To hold a weldment on its fixture, a nut on a 36 mm spindle presses against the open end of the weldment's sleeve. Something must bridge that opening.

The sleeve's rim reaches from 172 to 196 mm diameter, concentric with the spindle. On the side away from the work, a hub of 56 mm outside and 37 mm bore, 30 mm long, is joined to your part, and the nut bears on that. Total force: 28 kN.

The worker takes part and hub off the spindle and puts them back at every change of work, so keep your part under 3 kg. The torch passes close to the rim, and spatter sticks to everything. We need 24 a year.

A full disc of 200 mm and 25 mm thickness would weigh 6 kg. A bar across the opening needs to touch the rim at two places only and weighs 2.6 kg, and it leaves most of the rim open to the torch.

It is 200 mm long, so it covers the rim on both sides, 76 wide and 25 thick, laser-cut from S235 with a 37 mm hole. Its corners are cut off by 16 × 22 mm and rounded, for the hand and the torch.

Each end bears 14 kN, about 90 mm out. At the hub's edge, 28 mm out, that bends it with 14,000 × 62 = 870,000 N mm: 110 MPa. Across the hole only 39 mm of width are left, which alone would see about 260 MPa, more than S235 bears. So the hub must be welded on all round and share the bending there.

The model, in build123d:

```python
"""Clamp bar."""

import math
from dataclasses import dataclass
from functools import cache
from build123d import *

DRILL_POINT = math.tan(math.radians(20))  # of a 140 degree drill, per mm of radius
LEAD_IN = 0.5


def rounded(corners, radius=0):
    """A closed wire through corners (u, v) or (u, v, radius), each rounded."""
    points, edges, turns = [Vector(*c[:2]) for c in corners], [], []
    for k, (corner, here) in enumerate(zip(corners, points)):
        r = corner[2] if len(corner) > 2 else radius
        back, on = (points[k - 1] - here).normalized(), (points[(k + 1) % len(points)] - here).normalized()
        half = math.radians(back.get_angle(on)) / 2
        if r:
            run = r / math.tan(half)
            turns.append((here + back * run, here + (back + on).normalized() * (r / math.sin(half) - r), here + on * run))
        else:
            turns.append((here,))
    for turn, following in zip(turns, turns[1:] + turns[:1]):
        if len(turn) == 3:
            edges.append(Edge.make_three_point_arc(*turn))
        if (following[0] - turn[-1]).length > 1e-6:
            edges.append(Edge.make_line(turn[-1], following[0]))
    return Wire(edges)


def spun(profile):
    return Solid.revolve(Face(Wire.make_polygon([(r, 0, z) for r, z in profile])), 360, Axis.Z)


class Outline(BaseSketchObject):
    def __init__(self, corners, radius=0, mode=Mode.ADD):
        super().__init__(Face(rounded(corners, radius)), mode=mode)


@dataclass(frozen=True)
class Holes:
    """Like holes at spots on a place, going down its z. Steps are (diameter, depth from the mouth)."""

    place: Location
    spots: list
    steps: tuple
    kind: str = "drill"  # or tap, ream, face (flat-bottomed), seat (the same with a lead-in)
    screw: int = 0
    sink: float = 0

    def mouths(self):
        return [self.place * Pos(x, y) for x, y in self.spots]

    def heads(self):
        return [mouth * Pos(0, 0, -self.sink) for mouth in self.mouths()]

    def cutter(self):
        walls, top = [], 0
        for d, depth in self.steps:
            walls += [(d / 2, -top), (d / 2, -depth)]
            top = depth
        if self.kind == "seat":
            walls[:1] = [(walls[0][0] + LEAD_IN, 0), (walls[0][0], -LEAD_IN)]
        return spun([(0, 0), *walls, (0, -top - DRILL_POINT * d / 2 * (self.kind not in ("face", "seat")))])


def window(thick, d, *spots):
    """A round opening that the laser cuts."""
    return Holes(Pos(0, 0, thick), list(spots) or [(0, 0)], ((d, thick),))


class Drilled(BasePartObject):
    def __init__(self, *patterns):
        super().__init__(Part([holes.cutter().moved(mouth) for holes in patterns for mouth in holes.mouths()]), mode=Mode.SUBTRACT)


def drill(*patterns):
    for holes in patterns:
        Drilled(holes)


def plate(corners, thick, *holes):
    with BuildPart() as cut:
        with BuildSketch():
            Outline(corners)
        extrude(amount=thick)
        drill(*holes)
    return cut.part


SPINDLE_D = 36
CLAMP_BAR = (76, 200, 25)
CLAMP_BAR_OUTLINE = [(i * (CLAMP_BAR[0] / 2 - u), j * (CLAMP_BAR[1] / 2 - v), 6) for i, j in ((1, 1), (-1, 1), (-1, -1), (1, -1)) for u, v in ((0, 22), (16, 0))[::i * j]]
CLAMP_BAR_HOLE = window(CLAMP_BAR[2], SPINDLE_D + 1)


@cache
def make_clamp_bar():
    return plate(CLAMP_BAR_OUTLINE, CLAMP_BAR[2], CLAMP_BAR_HOLE)


result = make_clamp_bar()
```
